Design the compound gear that turns on a fixed 1.2 mm pin in a micro servo. The pin rises from a plastic post, 4 mm across, whose top carries a 0.1 mm washer and is the datum for heights. Both mating gears lie on one axis, 6.0 mm away: a 12-tooth driver, module 0.2, shift +0.35, toothed from -1.5 to -0.2 mm, and a driven wheel of 31 teeth, module 0.3, shift -0.45, from 0.85 to 2.25 mm. The driver's own large wheel turns below -1.5 mm, the housing leaves 5.1 mm radius, and an upper washer lies at 4.75 mm. At stall it passes on about 0.07 N m, in grease. Annual need is 30,000.

The driver lies below the post's top, so the gear has to reach down round the post. It becomes a low bell: a 48-tooth wheel at the rim, 0.9 mm thick, a 4.4 mm bore that clears the post by 0.2 mm, and a 9-tooth pinion on the crown.

The pinion is 4.0 mm long although its mesh needs only 1.4 mm. The two tooth forces push sideways in opposite directions, about 52 N at the pinion and 15 N at the wheel, and their resultant falls some 2.5 mm above the post. The longer pinion gives a 4.6 mm bore centred close to that height, so the gear does not tilt.

Module 0.2 is finer than our hobs, so wheel and pinion are metal injection moulded together in 42CrMo4. The bore is sized to 1.215 mm, then the gear is hardened. The wheel's teeth are thinned by about 0.05 mm to allow for moulding scatter.

CAD program (CadQuery, mm):

```python
"""Second gear. A low bell over the post, whose top is HOOD_TOP. Its pinion runs on past the mesh, so that the load falls in the middle of the bore.

The gear is built from z = 0 at the wheel's underside, 1.35 mm below the post's top.
"""

import math
import cadquery as cq

LEAD_IN = 0.2
THINNING, CUT_THINNING, MOULDED_THINNING = 0.04, 0.06, 0.26
SHIFT, FINE_SHIFT = 0.45, 0.35


class Gear:
    def __init__(self, module, teeth, shift, tip, thinning=THINNING, angle=20):
        self.module, self.teeth, self.shift = module, teeth, shift
        self.tip, self.thinning, self.angle = tip, thinning, angle


def stage(module, pinion, wheel, shift, wheel_thinning):
    pair = ((pinion, shift, THINNING), (wheel, -shift, wheel_thinning))
    return [Gear(module, z, x, round(module * (z + 2 + 2 * x), 2), thinning) for z, x, thinning in pair]


def root_d(gear):
    return gear.module * (gear.teeth - 2.5 + 2 * gear.shift)


WHEEL_2 = stage(0.2, 12, 48, FINE_SHIFT, MOULDED_THINNING)[1]
PINION_2 = stage(0.3, 9, 31, SHIFT, CUT_THINNING)[0]
PINION_2.tip = 3.5  # topped
FAR_PIN_D = 1.2
PIN_PLAY = 0.015
FAR_BORE = FAR_PIN_D + PIN_PLAY
END_PLAY = 0.05
GEAR_GAP = 0.15
BREAK = 0.1
SOCKET_L = 1.2
FAR_SHIM_T = 0.1
DECK_LOW = 18.35
GEAR_1_Z = DECK_LOW + SOCKET_L + END_PLAY
WHEEL_1_T = 0.7
HOOD_TOP = 21.8
GEAR_2_Z, WHEEL_2_T, GEAR_2_TOP = GEAR_1_Z + WHEEL_1_T + GEAR_GAP, 0.9, 26.5
BELL_D, BELL_BORE, BELL_CEILING, BELL_TOP = 5.8, 4.4, HOOD_TOP + FAR_SHIM_T, 22.5


def polar(radius, degrees):
    return (radius * math.cos(math.radians(degrees)), radius * math.sin(math.radians(degrees)))


def flank(gear):
    """Radius and half angle of a tooth at its root, and at the foot, middle and tip of its involute."""
    pitch, angle = gear.module * gear.teeth / 2, math.radians(gear.angle)
    base, root = pitch * math.cos(angle), root_d(gear) / 2
    half = (math.pi / 2 + 2 * gear.shift * math.tan(angle) - gear.thinning) / gear.teeth + math.tan(angle) - angle
    foot = max(base, root)
    radii = (foot, (foot + gear.tip / 2) / 2, gear.tip / 2)
    curve = [(r, math.degrees(half - math.tan(math.acos(base / r)) + math.acos(base / r))) for r in radii]
    return [(root, curve[0][1]), *curve]


def toothed(gear, z=0.0):
    """An involute gear's outline, with a tooth on +x."""
    root, foot, middle, tip = flank(gear)
    step = 360 / gear.teeth
    outline = cq.Workplane("XY", origin=(0, 0, z)).moveTo(*polar(root[0], -root[1]))
    for centre in (k * step for k in range(gear.teeth)):
        rising, falling = (
            [polar(r, centre + side * half) for r, half in (root, foot, middle, tip)] for side in (-1, 1)
        )
        if foot[0] > root[0]:
            outline = outline.lineTo(*rising[1])
        outline = (
            outline.threePointArc(rising[2], rising[3])
            .threePointArc(polar(tip[0], centre), falling[3])
            .threePointArc(falling[2], falling[1])
        )
        if foot[0] > root[0]:
            outline = outline.lineTo(*falling[0])
        outline = outline.threePointArc(polar(root[0], centre + step / 2), polar(root[0], centre + step - root[1]))
    return outline.close()


def turned(profile):
    """A half section revolved about the upright axis, from (diameter, z) points."""
    points = [(d / 2, z) for d, z in profile]
    return cq.Workplane("XZ").polyline(points).close().revolve(360, (0, 0, 0), (0, 1, 0))


crown, ceiling = BELL_TOP - GEAR_2_Z, BELL_CEILING - GEAR_2_Z
result = (
    toothed(WHEEL_2)
    .extrude(WHEEL_2_T)
    .union(turned([(0, WHEEL_2_T), (BELL_D + 0.2, WHEEL_2_T), (BELL_D, crown - LEAD_IN), (BELL_D - 2 * LEAD_IN, crown), (0, crown)]))
    .union(toothed(PINION_2, crown).extrude(GEAR_2_TOP - BELL_TOP))
    .cut(turned([(0, 0), (BELL_BORE + 0.1, 0), (BELL_BORE, ceiling), (FAR_BORE + 2 * BREAK, ceiling), (0, ceiling + FAR_BORE / 2 + BREAK)]))
    .faces(">Z")
    .workplane(origin=(0, 0, 0))
    .hole(FAR_BORE)
)
```
